The base stands on a machine table indoors and carries a robot arm that loads it with up to 2040 N m of tilt and 304 N m of twist; 300 are needed a year. From the arm's axis at table level (x backward, z up), a top plate lies at z = 201 over x = -85 to 106 and y = ±74, held by M6 screws at x = -78, y = ±22 and at x = -36.5, 36.5 and 95, y = ±67.5, with a 119.9 mm pilot 7 long, a 6 mm dowel at x = -79 and a drive 115 across that hangs down to z = 19. Four M10 bolts at x = -84 and 76, y = ±87, and 8 mm dowels at x = 0, y = ±87 fix it to the table, while cable plates on its rear face at x = 106 take M4 screws at y = ±55.5, z = 20, 140, 161 and 195.5, and their fittings reach inside over 88 mm of width from z = 14 to 191.

With the arm over a corner, the tilt puts 2040 / 0.236 = 8.6 kN on one table bolt, so I want a stiff hollow column on a broad foot. Grey iron suits it, as the piece never moves, and sand casting makes column and foot in one.

The mould parts on the middle plane, with 1° of draft to each side. One core forms the room and reaches out through the open sole, the 120 mm deck bore and the rear window. The walls are 12 mm, so the eight M6 threads run 17 mm down into them. The deck is 8 mm, just deeper than the plate's pilot.

The bolts stand outside the column, on a foot 198 wide and 16 thick. Drafted iron isn't flat, so each washer gets a seat milled at 13.5 mm. The window, 96 x 182 mm, passes the fittings and leaves wall beside it for the M4 threads. The sole's and seats' milled edges are broken by 0.5 mm for the hands.

CAD program (CadQuery, mm):

```python
"""Base."""

import math
import cadquery as cq

PITCH = {3: 0.5, 4: 0.7, 5: 0.8, 6: 1, 8: 1.25, 10: 1.5, 12: 1.75}
LEAD_IN = 0.5  # chamfer at every seat and spigot
EDGE_BREAK, SEAM_BREAK = 0.5, 0.3  # on the castings' milled edges that a hand meets; the second at a seam


def paired(*points):
    """Each point and its twin on the other side."""
    return [(x, side * y) for x, y in points for side in (1, -1)]


BASE_TOP = 231
BASE_FRONT, BASE_REAR, BASE_HALF, BASE_CHAMFER, BASE_ROUND, BASE_REAR_ROUND = -85, 106, 74, 32, 6, 10
FOOT_FRONT, FOOT_HALF, FOOT_H, FOOT_ROUND, FOOT_FILLET = -100, 99, 16, 12, 2  # wide enough for the bolts' washers beside the column
FOOT_HOLE, FOOT_HOLE_Y = 11, 87
FOOT_HOLES = paired((-84, FOOT_HOLE_Y), (76, FOOT_HOLE_Y))  # M10 to the table on 160 x 174
FOOT_LAND, FOOT_LAND_D, FOOT_LAND_H = 13.5, 63, 6  # a milled seat for each bolt's washer
FOOT_LANDS = [(x, math.copysign(FOOT_HALF + 9, y)) for x, y in FOOT_HOLES]
FOOT_DOWEL, FOOT_DOWEL_DEPTH, FOOT_DOWELS = 8, 9, paired((0, FOOT_HOLE_Y))
BASE_DRAFT = 1  # from the middle plane, where the mould parts
TOP_T, BASE_WALL, DECK_T, DECK_BORE = 30, 12, 8, 120
BASE_H = BASE_TOP - TOP_T
TOP_SCREWS, TOP_THREAD = paired((-78, 22), *[(x, 67.5) for x in (-36.5, 36.5, 95)]), 17
TOP_DOWEL = 6
TOP_DOWEL_AT = (-79, 0)
TOP_DOWEL_DEPTH = 11
WINDOW_HALF, WINDOW_Z = 48, (10, 192)
REAR_THREAD = 8
REAR_SCREWS, OUTLET_PLATE_SCREWS = ([(side * 55.5, z) for z in levels for side in (1, -1)] for levels in ((20, 140), (161, 195.5)))


def bore(plane, places, diameter, depth):
    """Cylinders from a plane, along its normal if the depth is positive."""
    return cq.Workplane(plane).pushPoints(places).circle(diameter / 2).extrude(depth)


def seat(z, diameter, depth):
    """A bore on the middle axis, down from z, with a lead-in."""
    r = diameter / 2
    return (
        cq.Workplane("XZ")
        .polyline([(0, z), (r + LEAD_IN, z), (r, z - LEAD_IN), (r, z - depth), (0, z - depth)])
        .close()
        .revolve(360, (0, 0, 0), (0, 1, 0))
    )


def drilled_for(thread, depth):
    return depth + 3 * PITCH[thread]


def base_column(height, inset=0):
    front, half, rear = BASE_FRONT + inset, BASE_HALF - inset, BASE_REAR - inset
    cut = BASE_CHAMFER - inset * (2 - math.sqrt(2))
    ridge = (front - (half - cut) * math.tan(math.radians(BASE_DRAFT)), 0)
    return (
        cq.Workplane("XY")
        .polyline([(front, cut - half), (front + cut, -half), (rear, -half), (rear, half), (front + cut, half), (front, half - cut), ridge])
        .close()
        .extrude(height)
        .edges("|Z")
        .filter(lambda e: e.Center().x < 0 and abs(e.Center().y) > 1)
        .fillet(BASE_ROUND)
        .edges("|Z and >X")
        .fillet(BASE_REAR_ROUND)
    )


def foot_outline():
    rise = FOOT_HALF * math.tan(math.radians(BASE_DRAFT))
    return (
        cq.Workplane("XY")
        .polyline([(FOOT_FRONT + rise / 2, -FOOT_HALF), (BASE_REAR, -FOOT_HALF), (BASE_REAR, FOOT_HALF), (FOOT_FRONT + rise / 2, FOOT_HALF), (FOOT_FRONT - rise / 2, 0)])
        .close()
        .extrude(BASE_H)
        .edges("|Z")
        .filter(lambda e: abs(e.Center().y) > 1)
        .fillet(FOOT_ROUND)
    )


def base_block():
    """The casting's outside: a foot and a column."""
    rise = FOOT_HALF * math.tan(math.radians(BASE_DRAFT))
    root = cq.selectors.BoxSelector(
        (BASE_FRONT - 2, -BASE_HALF - 1, FOOT_H - rise),
        (BASE_REAR + 1, BASE_HALF + 1, FOOT_H + rise),
    )
    return (
        cq.Workplane("YZ")
        .polyline([(-FOOT_HALF, 0), (FOOT_HALF, 0), (FOOT_HALF, FOOT_H - rise / 2), (0, FOOT_H + rise / 2), (-FOOT_HALF, FOOT_H - rise / 2)])
        .close()
        .extrude(2 * BASE_REAR, both=True)
        .union(base_column(BASE_H))
        .edges(root)
        .fillet(FOOT_FILLET)
        .intersect(foot_outline())
    )


def base_room():
    return base_column(BASE_H - DECK_T, BASE_WALL).faces(">Z").edges().fillet(4)


def base_window():
    return (
        cq.Workplane("YZ", origin=(BASE_REAR, 0, sum(WINDOW_Z) / 2))
        .rect(2 * WINDOW_HALF, WINDOW_Z[1] - WINDOW_Z[0])
        .extrude(-BASE_WALL - 1)
        .edges("|X")
        .fillet(8)
    )


sole = cq.Plane.named("XY")
land = cq.Plane.named("XY", origin=(0, 0, FOOT_LAND))
deck = cq.Plane.named("XY", origin=(0, 0, BASE_H))
rear = cq.Plane.named("YZ", origin=(BASE_REAR, 0, 0))

base = (
    base_block()
    .faces("<Z").edges().chamfer(EDGE_BREAK)
    .faces(">Z").edges().chamfer(SEAM_BREAK)
    .cut(base_room())
    .cut(seat(BASE_H, DECK_BORE, DECK_T + 4))
    .cut(base_window())
    .cut(bore(sole, FOOT_HOLES, FOOT_HOLE, 2 * FOOT_H))
    .cut(bore(land, FOOT_LANDS, FOOT_LAND_D, FOOT_LAND_H))
)

# the lands' edges on the foot's outline
base = (
    base.faces("|Z")
    .filter(lambda f: abs(f.Center().z - FOOT_LAND) < 0.1)
    .edges()
    .filter(lambda e: e.geomType() == "LINE" or abs(e.radius() - FOOT_ROUND) < 0.01)
    .chamfer(EDGE_BREAK)
)

base = (
    base.cut(bore(sole, FOOT_DOWELS, FOOT_DOWEL, FOOT_DOWEL_DEPTH))
    .cut(bore(deck, TOP_SCREWS, 6, -TOP_THREAD))
    .cut(bore(deck, TOP_SCREWS, 6 - PITCH[6], -drilled_for(6, TOP_THREAD)))
    .cut(bore(deck, [TOP_DOWEL_AT], TOP_DOWEL, -TOP_DOWEL_DEPTH))
    .cut(bore(rear, REAR_SCREWS + OUTLET_PLATE_SCREWS, 4, -REAR_THREAD))
    .cut(bore(rear, REAR_SCREWS + OUTLET_PLATE_SCREWS, 4 - PITCH[4], -BASE_WALL - 3))
)

result = base
```
